- Holds a switch's hand lever in its closed position until it is pulled.
- Datum: the single 2.9 mm screw that fixes the part to a boss facing the panel behind. "Up" and "back" are measured from the screw and the boss's face.
- Lever closed: a cam of 4 mm radius has its centre 24.9 mm up and 0.3 mm back. As the lever opens, the cam moves up and back, at about 50 degrees to the boss's face.
- Wanted: 8 N at the grip, 184 mm from the axle. The cam runs at 46.5 mm, so about 32 N there.
- The room is 25 mm wide. The panel is 9 mm back, but open behind the cam.
- A 15 mm round bolt boss has its centre 12 mm below the screw.
- 3,000 operations; 3,000 pieces a year.

The cam has to push something aside on its way up and back, so the part is a leaf with a rounded nose standing in that path.

It is 0.8 mm spring strip, 22 mm wide. In the 25 mm room the side walls keep it from turning far on its one screw. It is laser cut, since one per switch does not need a press tool, and then formed.

The flat foot runs 12 mm up from the 3.2 mm hole. Below the hole it stops after 4.2 mm, clear of the bolt boss. A 20 degree knee leans the 9.5 mm arm back, and a further 70 degree bend makes the nose. Both bends have a 3.5 mm inside radius, easy on hard strip.

The knee is left flatter than it sits, so the nose presses on the cam from the start. The release force is to be tested.

CAD program (build123d, mm):

```python
"""Detent spring, drawn as it sits with the lever closed.

The origin is on the screw's axis at the boss's face; x points up and z back.
"""

from build123d import *

LEAF_W, LEAF_T, LEAF_BEND, LEAF_HOLE = 22, 0.8, 3.5, 3.2
LEAF_HEEL, LEAF_FOOT, LEAF_ARM, LEAF_TAIL, LEAF_KNEE, LEAF_NOSE = 4.2, 12, 9.5, 1, 20, 70  # four lengths, two angles

with BuildPart() as leaf:
    with BuildSketch(Plane.XZ):
        with BuildLine():
            run = Line((-LEAF_HEEL, 0), (LEAF_FOOT, 0))
            for angle, length in ((LEAF_KNEE, LEAF_ARM), (LEAF_NOSE, LEAF_TAIL)):
                bend = JernArc(run @ 1, run % 1, LEAF_BEND + LEAF_T, angle)
                run = Line(bend @ 1, bend @ 1 + bend % 1 * length)
            offset(amount=LEAF_T, side=Side.LEFT)
        make_face()
    extrude(amount=LEAF_W / 2, both=True)
    Hole(LEAF_HOLE / 2)

result = leaf.part
```
